This is the left drumstick of a small solar robot, lifted by pegs and dropped on a drinks can 3.4 times a second; yearly need 100,000. It swings on a 3.9 mm plastic journal at the shoulder axis, between faces 22.1 and 29.2 mm out from the robot's middle, and the can's top line lies 47 mm ahead of the axis and 12 mm below it. The pegs have 3.2 mm stems, free between 24.5 and 30.5 mm from the middle, and circle at 12 mm radius round a shaft 29.3 mm behind and 7.2 mm above the shoulder axis, moving down in front; they should raise the stick about 20°. A rubber band at 0.3 N crosses above the stick 12 mm ahead of the axis, and the drive has only a few mN m to spare.

With so little torque to lift it, the stick has to be light and turn freely. It is moulded in ABS, 47.5 mm long and 5.6 mm high, and hollowed to a channel with a 1.2 mm web and 1 mm edges.

The hub is 6.7 mm long and has 0.2 mm of end play at each face. Its bore runs with 0.22 mm of play and tapers with the journal, so the fit is the same all along.

The tail decides the beat. A peg's surface comes within 30.2 − 12 − 1.6 = 16.6 mm of the shoulder axis. A tail of 18.6 mm overlaps it by 2 mm, is pressed down until the stick has risen about 21°, and then slips free. The tail is 3 mm thick and lies 25.7 to 28.7 mm out, within the free length of the stems.

The tip's corners are rounded by 0.9 mm where they strike the can. Two eyelets pierce the stick.

The part in build123d (millimetres):

```python
"""Left stick."""

from build123d import *

DRAFT = 0.8
PLAY = 0.22  # running fits, on the diameter
SOCKET_D = 7.4
JOURNAL_D = 3.9
STICK_X, STICK_L, STICK_H, STICK_HUB_X = (22.3, 25.3), 47.5, 5.6, 29.0
STICK_HOLES = ((-43.6, 2.2), (-33.6, 2.9))
TAIL_X, TAIL_L, TAIL_H = (25.7, 28.7), 18.6, 4.0
PLANES = {"x": Plane.YZ, "y": Plane.XZ, "z": Plane.XY}
WAYS = {"x": Vector(1, 0, 0), "y": Vector(0, 1, 0), "z": Vector(0, 0, 1)}


def outline(*corners):
    """A polygon; a third number rounds that corner."""
    with BuildSketch() as sketch:
        Polygon(*[c[:2] for c in corners], align=None)
        for c in corners:
            if len(c) > 2 and c[2]:
                fillet(sketch.vertices().sort_by_distance((c[0], c[1], 0))[0], c[2])
    return sketch.sketch


def rect(u0, u1, v0, v1, r=0):
    return outline((u0, v0, r), (u1, v0, r), (u1, v1, r), (u0, v1, r))


def disc(u, v, d):
    with BuildSketch() as sketch:
        with Locations((u, v)):
            Circle(d / 2)
    return sketch.sketch


def prism(sketch, axis, start, end, draft=0, edge=0, lead=0):
    """The sketch drawn along an axis. It narrows by the draft; edge rounds and lead chamfers its far end."""
    way = WAYS[axis] * (1 if end > start else -1)
    face = Pos(WAYS[axis] * start) * PLANES[axis].location * sketch.face()
    solid = Solid.extrude(face, way * abs(end - start))
    if draft:
        flanks = [f for f in solid.faces() if abs(f.normal_at().dot(way)) < 0.5]
        solid = solid.draft(flanks, Plane(WAYS[axis] * start, z_dir=way), draft)
    rim = max(solid.faces(), key=lambda f: f.center().dot(way)).outer_wire().edges()
    if edge:
        solid = solid.fillet(edge, rim)
    return solid.chamfer(lead, None, rim) if lead else solid


def pad(sketch, axis, start, end, draft=DRAFT, **rim):
    add(prism(sketch, axis, start, end, draft, **rim))


def pocket(sketch, axis, start, end, draft=DRAFT, **rim):
    add(prism(sketch, axis, start, end, draft, **rim), mode=Mode.SUBTRACT)


def make_right_stick():
    (x0, x1), half = STICK_X, STICK_H / 2
    with BuildPart() as stick:
        pad(outline((0, -half), (0, half), (-STICK_L, half, 0.9), (-STICK_L, -half, 0.9)), "x", x0, x1, edge=0.4)
        pocket(rect(1 - STICK_L, -SOCKET_D / 2 - 0.4, 1 - half, half - 1), "x", x0, x1 - 1.2)
        for y, d in STICK_HOLES:
            pad(disc(y, 0, d + 1.9), "x", x1 - 1, x0 + 0.3, 0)
            pocket(disc(y, 0, d), "x", x0, x1, 0)
        pad(disc(0, 0, SOCKET_D), "x", x0, STICK_HUB_X)
        pad(outline((-3, -0.6), (-3, 0.6), (-8, 0.6), (-8, -0.6)), "x", x1 - 0.5, STICK_HUB_X - 1, 0.6)
        # the tail that the pegs press down
        pad(outline((0, -TAIL_H / 2), (TAIL_L - 2, -TAIL_H / 2), (TAIL_L, 0.4), (TAIL_L, TAIL_H / 2, 0.3), (0, TAIL_H / 2)), "x", *TAIL_X, 0)
        pocket(disc(TAIL_L - 5, 0, 2.2), "x", *TAIL_X, 0)
        pocket(disc(0, 0, JOURNAL_D + PLAY), "x", STICK_HUB_X, x0)
        pocket(disc(0, 0, JOURNAL_D + PLAY + 0.4), "x", STICK_HUB_X, STICK_HUB_X - 0.2, 45)
    return stick.part


piece = make_right_stick()

with BuildPart() as other:
    add(piece)
    mirror(about=Plane.YZ, mode=Mode.REPLACE)

result = other.part
```
